- Purpose: carry current from the front of one solar cell to the rear of the next.
- Datum: the middle of the gap between the two cells, on their mid-plane.
- Cells: 91 mm long in the wire's direction, 182 mm wide, 0.13 mm thick, 1.4 mm apart. Each has 16 solder lines a face.
- Sixteen such wires share up to 7.1 A, so 0.45 A each.
- Glass lies 0.52 mm from the mid-plane on either side; the wire must not touch it.
- The wire must not press on a cell's brittle edge.
- It shades the front cell, so width costs power.
- Heat and cold from -40 to +85 °C work the gap for 25 years.
- About 346 million a year.

Soft copper, solder-coated on the spool, needs no separate solder and bends without springing back far. At this volume it is fed, bent and cut in the stringing machine.

A round 0.3 mm wire carries 0.45 A at 6.3 A/mm². Sixteen of them shade 4.8 mm of the 182 mm width, or 2.6%. The wire stands 0.365 mm from the mid-plane, which leaves 0.16 mm to the glass.

It crosses the gap at 25° with 0.5 mm bends. The bends end 0.57 mm from the gap's middle, so the wire is already straight 0.13 mm before it meets a cell edge.

It is soldered over 88 mm of each cell and stops 3 mm short of the far edge.

CAD program (build123d, mm):

```python
"""Link wire."""

from math import radians, tan
from build123d import *

CELL_H = 91
CELL_T = 0.13
ROW_GAP = 1.4
WIRE_D = 0.3
WIRE_LAP = CELL_H - 3  # soldered length on a cell
JOGGLE_ANGLE, JOGGLE_R = 25, 0.5
WIRE_Z = (CELL_T + WIRE_D) / 2


def wire_path(front, rear):
    """Along the sunny side, then through the gap to the rear of the next cell."""
    run = WIRE_Z / tan(radians(JOGGLE_ANGLE))
    return [(0, -front, -WIRE_Z), (0, -run, -WIRE_Z), (0, run, WIRE_Z), (0, rear, WIRE_Z)]


LINK_PATH = wire_path(WIRE_LAP + ROW_GAP / 2, WIRE_LAP + ROW_GAP / 2)
path = LINK_PATH

with BuildPart() as wire:
    with BuildLine():
        FilletPolyline(*path, radius=JOGGLE_R)
    with BuildSketch(Plane(path[0], z_dir=(0, 1, 0))):
        Circle(WIRE_D / 2)
    sweep()

result = wire.part
```
